Main pivot of a small universal joint; 240 a year.

- The joint is a 16 mm cube between two fork ears. The ears are 16.3 mm apart inside and 25 mm outside, and their Ø6 reamed bores turn on this pin.
- The cube has a Ø6 bore for this pin and, crossing it at the centre, a Ø3 bore for a bought Ø3 × 24 dowel. The dowel passes through cube and pin, and a second fork turns on its ends.
- Pin and dowel must lock to each other, by hand tools and without pressing, and come apart again for service.
- Whoever fits the dowel can't see the hole inside the cube.
- Nothing may stand out of the fork.
- Load: 120 N either way, swinging up to 60° each way.
- Play in each pivot: about 0.03 mm.
- Indoors, bare metal in view.

The pin does two jobs: it is the pivot, and it locks the dowel that crosses it. I turn it from stainless 303, which machines freely and needs no coating.

It is Ø5.97, for 0.03 mm of play in the Ø6 bores, and 24.4 mm long, so each end lies just inside the fork. A Ø3.03 cross hole at mid-length takes the dowel; its countersunk mouths guide the dowel in.

One end is drilled and tapped M3 down to the cross hole. A 10 mm set screw there bears on the dowel and locks both parts without a press. A slot 1 mm wide across the same end lies parallel to the cross hole, so a screwdriver can line up the hidden hole.

Strength is ample. In double shear, 60 N on the tapped section of 21 mm² is 3 MPa.

CAD program (CadQuery, mm):

```python
"""Main pin. The cross pin slides through it, and a set screw in one end locks the two."""

import cadquery as cq

PIN_D = 6
PIN_L = 24.4
CROSS_PIN_D = 3
PIN_PLAY = 0.03
BREAK = 0.4
PIN_SLOT_W, PIN_SLOT_DEPTH, PIN_COUNTERSINK = 1, 0.6, 4.6  # the slot lies along the cross hole, for lining it up
SET_SCREW_D = 3


def pin_hole(d, start):
    """A pin's hole along X, with cones that open both ends from start outward."""
    r, end = d / 2, start + 1
    return (
        cq.Workplane("XY")
        .polyline([(-end, 0), (-end, r + 1), (-start, r), (start, r), (end, r + 1), (end, 0)])
        .close()
        .revolve(360, (0, 0, 0), (1, 0, 0))
    )


size, hole = PIN_D - PIN_PLAY, CROSS_PIN_D + PIN_PLAY
pin = (
    cq.Workplane("XY")
    .circle(size / 2)
    .extrude(PIN_L / 2, both=True)
    .edges("%CIRCLE")
    .chamfer(BREAK)
    .cut(pin_hole(hole, (size - PIN_COUNTERSINK + hole) / 2))
    .faces(">Z")
    .workplane()
    .hole(SET_SCREW_D, PIN_L / 2)  # M3
    .faces(">Z")
    .workplane()
    .rect(PIN_D, PIN_SLOT_W)
    .cutBlind(-PIN_SLOT_DEPTH)
)

result = pin
```
